We need 10,000 a year of the top layer of a 40 × 20 mm servo case, which closes the gear room, holds the upper ends of the gear axes and bolts the servo to a chassis through four 4.4 mm slotted holes on 48.5 × 9.8 mm. Heights count from the seam with the case below, whose eight-sided lip, 17.7 wide and 1.9 high, has a 0.6 mm O-ring round its foot, with M2 screws rising 3.8 mm at (±17.8, ±7.8). On the output axis, x = −10, are a Ø17.5 wheel up to 6.8, a 10 × 3 bearing from 10.3, a 0.6 mm O-ring above it on the 6 mm shaft, and a horn from 14.5; Ø4 bushes sit at x = 1 and 10.3 with flanges against a ceiling at 10.3, over a Ø15 wheel; and a Ø2.5 stop pin, 5.9 from the output axis and reaching 10.0, must be caught 105° either side of the −x direction with 1 kN, outdoors in grit and splashes.

The cover takes the horn's reaction and the stop's blow, so mounting tabs, bearing seat and stop track are one milled piece of 6061-T6, anodised black. Outside and tabs are cut first; then gear room, bearing seat and bush seats in one clamping, which keeps the axes true to each other.

The tabs are 2.2 mm thick and start at the seam. The gear room is 17.8 mm wide, which clears the output wheel by 0.15 mm each side and leaves 1.1 mm side walls, down to 0.45 mm at the mouth of the seam ring's rebate.

The bearing seat is 9.994 mm for a light press, and is plugged during anodising, whose film would narrow it by about 0.01 mm. Above it a 7 mm bore squeezes the O-ring onto the shaft. That bore ends 0.5 mm above the hood's top face, so a Ø14.4 boss, 1 mm high, is needed to cover it.

The stop is a curved track 2.8 wide and 3.1 deep, milled from inside with no added part. The M2 threads are blind, tapped 4.6 deep, so they open no path for water.

CAD program (CadQuery, mm):

```python
"""Gear cover. z = 0 is the underside of the whole servo case, 27.5 below the seam from which the brief counts heights."""

import math
import cadquery as cq

LENGTH, WIDTH, HEIGHT = 40.0, 20.0, 41.0
CORNER_R, COVER_CORNER_R = 2.2, 1.3
HIGH_SEAM = 27.5
OUTPUT_X = -10.0
BOSS_D, BOSS_TOP, BOSS_EDGE = 14.4, 42.0, 0.2
SLOPE, SLOPE_LEDGE, END_BEVEL, TOP_CHAMFER = 4.0, 1.3, 1.6, 0.5
TAB_SPAN, TAB_THICK, TAB_R = 54.5, 2.2, 2.2
MOUNT_PITCH, MOUNT_D, MOUNT_SLOT = (48.5, 9.8), 4.4, 2.2
TAB_CHAMFER, TAB_CHAMFER_FROM = 0.25, 22.0
SCREW_PITCH = (LENGTH - 2 * CORNER_R, WIDTH - 2 * CORNER_R)
SCREW_D = 2.0
SCREW_THREAD = 0.4
SCREW_TAP_DEPTH = 4.6
SCREW_DRILL_DEPTH = 5.6
MOUTH_HALF, MOUTH_R = 8.9, 3.5  # eight-sided mouth that takes a lip: half width, corner radius
SEAM_REBATE_W = 0.45
SEAM_REBATE_H = 0.8
SEAM_LEAD_IN, SEAM_LEAD_ANGLE = 0.2, 30  # the rebate's mouth is wider than the ring on its lip
OUTPUT_CENTRES = 11.0
PIN_CENTRES = 9.3
CENTRE_X = OUTPUT_X + OUTPUT_CENTRES
SECOND_X = CENTRE_X + PIN_CENTRES
GEAR_EDGE = 0.15
SPLINE_FROM = 41.5
BEARING_D = 10.0
BEARING_W = 3.0
BEARING_GRIP = 0.006
SEAT_LEAD_IN = 0.1
SHAFT_HOLE_D = 6.4
SHAFT_RING_SEAT_D = 7.0
STOP_R = 5.9
STOP_PIN_D = 2.5
STOP_TRAVEL, STOP_TRACK_W = 210.0, 2.8
GEAR_ROOM_TOP, CEILING = 34.7, 37.8
UPPER_ROOM_R, UPPER_ROOM_TO = 7.8, 8.0
BUSH_D = 4.0
BUSH_HOLE_DEPTH = 2.1
HIGH_BEARING_Z = CEILING
BEARING_SEAT_TOP = HIGH_BEARING_Z + BEARING_W
LEAD_SLOPE = math.tan(math.radians(SEAM_LEAD_ANGLE))
SEAM_LEAD_H = SEAM_LEAD_IN / LEAD_SLOPE
SEAT_D = BEARING_D - BEARING_GRIP
SCREW_PLACES = [(sx * SCREW_PITCH[0] / 2, sy * SCREW_PITCH[1] / 2) for sx in (-1, 1) for sy in (-1, 1)]
MOUNT_PLACES = [(sx * MOUNT_PITCH[0] / 2, sy * MOUNT_PITCH[1] / 2) for sx in (-1, 1) for sy in (-1, 1)]
STOP_SWEEP = STOP_TRAVEL - 2 * math.degrees((STOP_TRACK_W - STOP_PIN_D) / 2 / STOP_R)


def level(z):
    return cq.Workplane("XY", origin=(0, 0, z))


def octagon_corners(half):
    """Eight-sided outline round the gear train, anticlockwise: it stays clear of the four case screws."""
    side, x = half * math.tan(math.pi / 8), -OUTPUT_X
    right = [(x + side, -half), (x + half, -side), (x + half, side), (x + side, half)]
    return right + [(-px, -py) for px, py in right]


def octagon_radius(half):
    return MOUTH_R + half - MOUTH_HALF


def octagon(half):
    corners = octagon_corners(half)
    return cq.Sketch().polygon(corners + corners[:1]).vertices().fillet(octagon_radius(half))


def seam_rebate(base):
    """The room of a seam ring, which a cone leads it into."""
    return (
        level(base)
        .placeSketch(octagon(MOUTH_HALF + SEAM_REBATE_W + SEAM_LEAD_IN))
        .extrude(SEAM_LEAD_H, taper=SEAM_LEAD_ANGLE)
        .faces(">Z")
        .wires()
        .toPending()
        .extrude(SEAM_REBATE_H - SEAM_LEAD_H)
    )


def polar(radius, angle):
    return radius * math.cos(math.radians(angle)), radius * math.sin(math.radians(angle))


# Hood, with its slope, end bevel and long chamfers
cover = level(HIGH_SEAM).rect(LENGTH, WIDTH).extrude(HEIGHT - HIGH_SEAM).edges("|Z").fillet(COVER_CORNER_R)
foot = LENGTH / 2 - SLOPE_LEDGE
ends = (
    cq.Workplane("XZ")
    .polyline([(foot, HEIGHT - SLOPE), (LENGTH / 2, HEIGHT - SLOPE), (LENGTH / 2, HEIGHT), (foot - SLOPE, HEIGHT)])
    .close()
    .polyline([(-LENGTH / 2, HEIGHT - END_BEVEL), (END_BEVEL - LENGTH / 2, HEIGHT), (-LENGTH / 2, HEIGHT)])
    .close()
    .extrude(WIDTH, both=True)
)
long_edges = (
    cq.Workplane("YZ")
    .pushPoints([(-WIDTH / 2, HEIGHT), (WIDTH / 2, HEIGHT)])
    .polygon(4, 2 * TOP_CHAMFER)
    .extrude(LENGTH, both=True)
)
cover = cover.cut(ends).cut(long_edges)

# Mounting tabs; their chamfer stops short of the hood
tabs = (
    level(HIGH_SEAM)
    .rect(TAB_SPAN, WIDTH)
    .extrude(TAB_THICK)
    .edges("|Z")
    .fillet(TAB_R)
    .cut(level(HIGH_SEAM).pushPoints(MOUNT_PLACES).circle(MOUNT_D / 2).extrude(TAB_THICK))
    .cut(
        level(HIGH_SEAM)
        .rarray(MOUNT_PITCH[0] + MOUNT_D, MOUNT_PITCH[1], 2, 2)
        .rect(MOUNT_D, MOUNT_SLOT)
        .extrude(TAB_THICK)
    )
    .faces(">Z")
    .edges()
    .chamfer(TAB_CHAMFER)
    .union(level(HIGH_SEAM).rect(2 * TAB_CHAMFER_FROM, WIDTH).extrude(TAB_THICK))
)
cover = cover.union(tabs)

# Boss round the output shaft
boss = (
    level(HEIGHT)
    .center(OUTPUT_X, 0)
    .circle(BOSS_D / 2)
    .extrude(BOSS_TOP - HEIGHT)
    .faces(">Z")
    .edges()
    .chamfer(BOSS_EDGE)
)
cover = cover.union(boss)

# Gear room, with the seam ring's rebate at its mouth
gear_room = level(HIGH_SEAM).placeSketch(octagon(MOUTH_HALF)).extrude(GEAR_ROOM_TOP - HIGH_SEAM)
upper_room = (
    level(GEAR_ROOM_TOP)
    .center((CENTRE_X + UPPER_ROOM_TO) / 2, 0)
    .slot2D(UPPER_ROOM_TO - CENTRE_X + 2 * UPPER_ROOM_R, 2 * UPPER_ROOM_R)
    .extrude(CEILING - GEAR_ROOM_TOP)
)
cover = cover.cut(gear_room).cut(seam_rebate(HIGH_SEAM)).cut(upper_room)

# Track of the stop pin
track_in, track_out = STOP_R - STOP_TRACK_W / 2, STOP_R + STOP_TRACK_W / 2
track_from, track_to = 180 - STOP_SWEEP / 2, 180 + STOP_SWEEP / 2
track = (
    level(GEAR_ROOM_TOP)
    .center(OUTPUT_X, 0)
    .moveTo(*polar(track_out, track_from))
    .threePointArc(polar(track_out, 180), polar(track_out, track_to))
    .tangentArcPoint(polar(track_in, track_to), relative=False)
    .threePointArc(polar(track_in, 180), polar(track_in, track_from))
    .tangentArcPoint(polar(track_out, track_from), relative=False)
    .close()
    .extrude(CEILING - GEAR_ROOM_TOP)
)
cover = cover.cut(track)

# Bearing seat and O-ring seat, whose lead-in also clears the inner ring
shaft_room = (
    cq.Workplane("XZ", origin=(OUTPUT_X, 0, 0))
    .polyline(
        [
            (0, GEAR_ROOM_TOP),
            (SEAT_D / 2 + SEAT_LEAD_IN, GEAR_ROOM_TOP),
            (SEAT_D / 2 + SEAT_LEAD_IN, CEILING),
            (SEAT_D / 2, CEILING + SEAT_LEAD_IN),
            (SEAT_D / 2, BEARING_SEAT_TOP),
            (SHAFT_RING_SEAT_D / 2 + GEAR_EDGE, BEARING_SEAT_TOP),
            (SHAFT_RING_SEAT_D / 2, BEARING_SEAT_TOP + GEAR_EDGE),
            (SHAFT_RING_SEAT_D / 2, SPLINE_FROM),
            (SHAFT_HOLE_D / 2, SPLINE_FROM),
            (SHAFT_HOLE_D / 2, BOSS_TOP),
            (0, BOSS_TOP),
        ]
    )
    .close()
    .revolve(360, (0, 0, 0), (0, 1, 0))
)
cover = cover.cut(shaft_room)

# Bush seats and screw threads
bush_seat = (
    cq.Workplane("XZ")
    .polyline(
        [
            (0, CEILING),
            (BUSH_D / 2 + GEAR_EDGE, CEILING),
            (BUSH_D / 2, CEILING + GEAR_EDGE),
            (BUSH_D / 2, CEILING + BUSH_HOLE_DEPTH),
            (0, CEILING + BUSH_HOLE_DEPTH),
        ]
    )
    .close()
    .revolve(360, (0, 0, 0), (0, 1, 0))
)
for x in (CENTRE_X, SECOND_X):
    cover = cover.cut(bush_seat.translate((x, 0, 0)))
for d, depth in ((SCREW_D, SCREW_TAP_DEPTH), (SCREW_D - SCREW_THREAD, SCREW_DRILL_DEPTH)):
    cover = cover.cut(level(HIGH_SEAM).pushPoints(SCREW_PLACES).circle(d / 2).extrude(depth))

result = cover
```
